Each arm tip of a survey drone has a red position lamp, and this part is its window and cover. It sits in a round pocket 20.2 mm across and 7 mm deep, on top of a 1 mm thick, 19.6 mm circuit board whose LEDs face outward and need up to 3 mm of height, and it must hold that board down on the pocket's ledge. The LEDs are red, rain and dust must stay out, knocks in transport are normal, and 400 are needed a year.

The part has to pass red light, survive knocks and press on a board's edge without touching its LEDs. A cup does all three.

I turn it from red polycarbonate rod, which is tough. At 400 a year a lathe needs no mould. The outside is 20 mm, which leaves 0.1 mm all round for the adhesive that seals it. A 17 mm bore, 4 mm deep, clears the LEDs and leaves a rim 1.5 mm wide to bear on the board.

The rim is 6 mm below the pocket's edge, so with the board under it the pocket is full. The front stands 0.6 mm proud with a sloped edge. The window is 2.6 mm thick.

CAD program (OpenSCAD, mm):

```openscad
// Lamp lens. A cup whose rim holds the lamp board on its ledge.

$fn = 96;

LENS_D = 20;
LENS_L = 6;
LENS_DOME = 0.6;
LENS_BORE = 17;
LENS_ROOM = 4;
eps = 0.01;

LENS_OUTSIDE = [[LENS_D / 2 - 1, LENS_L + LENS_DOME], [LENS_D / 2, LENS_L], [LENS_D / 2, 0]];

difference() {
    rotate_extrude()
        polygon(concat([[0, LENS_L + LENS_DOME]], LENS_OUTSIDE, [[0, 0]]));
    translate([0, 0, -eps])
        cylinder(d = LENS_BORE, h = LENS_ROOM + eps);
}
```
